- Leads teased wool under the small wire-covered drum of a hand carder.
- Datum: left end of the base board, on its top face and centre line; x right, y back, z up.
- Drum axis at x = 82.6, z = 95.9. Wire points at 44 mm radius, cloth from y = −36 to 56. The points sweep to the right underneath and must never touch the ramp; fibre should stay off the cloth's edges.
- A gear of 88.3 mm radius turns on the same axis, its rear face at y = −42. The rear frame's inner face is at y = 60.
- Four 3.5 mm wood screws come up through the board at x = 35 and 90, y = −20 and 40, and stand 12 mm proud.
- If a wad jams under the drum, it drags on the ramp with up to 364 N.
- Wool snags on any step. Stored at up to 55 °C.
- 300 a year.

Snagging decides how this is made. Printed flat, a sloping floor would be a staircase. Printed on its rear side in PETG, which stands 55 °C, the floor comes out smooth along the fibre's path.

The floor rises at 22° and passes 4 mm below the points. It is 80 mm wide against 92 mm of cloth, which keeps wool off the edges. Cheeks on both sides slope at 45°, so they print without support. They stand about 8 mm above the floor at most and still clear the points by 1.8 mm. The upper end is rounded to 8 mm.

The body is 98 mm wide, 1 mm short of the rear frame. A small flare at the front foot ends 1.5 mm from the gear.

A jam puts 364 / 4 = 91 N of shear on each screw, about 2 MPa on 3.5 × 12 mm of hole wall. Pull-out is to be tested. The pilots are 2.8 mm, 15 mm deep.

The model, in OpenSCAD:

```openscad
// Feed ramp. A flat tray between two cheeks. Its left end is x = 0.

$fn = 96;
eps = 0.01;

function polar(r, angle) = r * [cos(angle), sin(angle)];

BASE_L = 294;
BASE_W = 120;
BASE_T = 18;
// the cheeks, from the base's left end and top face
RAMP_EDGE = [[0, 12.5], [12.5, 22.5], [25, 29]];
CHEEK_SLOPE = 18;
RAMP_FLARE = 1.5;
RAMP_L = 108;
RAMP_NOSE = 8;
CHEEK_T = 3;
// a flat floor, narrower than the cloth, passes this close under the licker-in's wires
TRAY_W = 80;
TRAY_SLOPE = 22;
FEED_GAP = 4;
RAMP_SCREWS = [for (x = [35, 90], y = [-20, 40]) [x - BASE_L / 2, y]];
RAMP_PILOT = 2.8;
RAMP_PILOT_DEEP = 15;
MODULE = 2.75;
DRIVE_TEETH = 32;
DRIVEN_TEETH = 64;
GEAR_T = 14;
GEAR_HUB_L = 6;
TILT = 2;
CENTRES = MODULE * (DRIVE_TEETH + DRIVEN_TEETH) / 2;
MAIN = [67.5, 118.5];
LICKER = MAIN - polar(CENTRES, TILT);
SIDE_GAP = 4;
INSIDE = BASE_W / 2;
GEAR_Y = SIDE_GAP - INSIDE;
GEAR_L = GEAR_T + GEAR_HUB_L;
HEX_L = BASE_W - 2 * SIDE_GAP;
DRUM_Y = GEAR_Y + GEAR_L;
DRUM_W = HEX_L - GEAR_L;
BACKING_T = 2.6;
WIRE_H = 12;
TIP_GAP = 0.4;
MAIN_R = 73;
CLOTH_H = BACKING_T + WIRE_H;
LICKER_R = CENTRES - TIP_GAP - MAIN_R - 2 * CLOTH_H;

x = RAMP_EDGE[2].x;
z = RAMP_EDGE[2].y;
width = DRUM_W + 2 * CHEEK_T;
nip = LICKER + [BASE_L / 2, -BASE_T] + polar(LICKER_R + CLOTH_H + FEED_GAP, TRAY_SLOPE - 90);

// direction t, as long as v when measured along the axes
function scaled(t, v) = t * (abs(v.x) + abs(v.y)) / (abs(t.x) + abs(t.y));

// point at t = 0..1 on a cubic from p to q, with end tangents m and n over length h
function cubic(p, q, m, n, h, t) =
    p * (1 + 2 * t) * pow(1 - t, 2) + q * t * t * (3 - 2 * t)
    + h * (m * t * pow(1 - t, 2) - n * t * t * (1 - t));

// smooth curve through three points, leaving along start and arriving along end
function spline(p, start, end, steps = 32) =
    let (
        h1 = norm(p[1] - p[0]),
        h2 = norm(p[2] - p[1]),
        d1 = (p[1] - p[0]) / h1,
        d2 = (p[2] - p[1]) / h2,
        bend = (d2 - d1) / (h1 + h2),
        m0 = scaled(start, d1 - h1 * bend),
        m2 = scaled(end, d2 + h2 * bend),
        m1 = (3 * (h2 * d1 + h1 * d2) - h2 * m0 - h1 * m2) / (2 * (h1 + h2))
    )
    concat(
        [for (i = [0 : steps - 1]) cubic(p[0], p[1], m0, m1, h1, i / steps)],
        [for (i = [0 : steps]) cubic(p[1], p[2], m1, m2, h2, i / steps)]
    );

module cheek() {
    nose_x = RAMP_L - RAMP_NOSE;
    nose = [nose_x, z + (nose_x - x) * tan(CHEEK_SLOPE) - RAMP_NOSE / cos(CHEEK_SLOPE)];
    steps = 32;

    translate([0, DRUM_Y - CHEEK_T + width, 0])
        rotate([90, 0, 0])
            linear_extrude(width)
                polygon(concat(
                    spline(RAMP_EDGE, [1, 1], polar(1, CHEEK_SLOPE)),
                    [for (i = [0 : steps]) nose + polar(RAMP_NOSE, (90 + CHEEK_SLOPE) * (1 - i / steps))],
                    [[RAMP_L, 0], [0, 0]]
                ));
}

module tray() {
    translate([nip.x, DRUM_Y + DRUM_W / 2, nip.y])
        rotate([0, -TRAY_SLOPE, 0])
            rotate([90, 0, 90])
                linear_extrude(4 * RAMP_L, center = true)
                    polygon([
                        [-TRAY_W / 2, 0],
                        [TRAY_W / 2, 0],
                        [width / 2, (width - TRAY_W) / 2],
                        [-width / 2, (width - TRAY_W) / 2],
                    ]);
}

// the front cheek's flared foot
module foot() {
    translate([0, DRUM_Y - CHEEK_T, 0])
        rotate([90, 0, 90])
            linear_extrude(RAMP_L)
                polygon([
                    [CHEEK_T, 0],
                    [CHEEK_T, RAMP_FLARE + 1],
                    [0, RAMP_FLARE + 1],
                    [-RAMP_FLARE, 1],
                    [-RAMP_FLARE, 0],
                ]);
}

module pilots() {
    for (p = RAMP_SCREWS)
        translate([p.x + BASE_L / 2, p.y, -eps])
            cylinder(d = RAMP_PILOT, h = RAMP_PILOT_DEEP + eps);
}

difference() {
    union() {
        difference() {
            cheek();
            tray();
        }
        foot();
    }
    pilots();
}
```
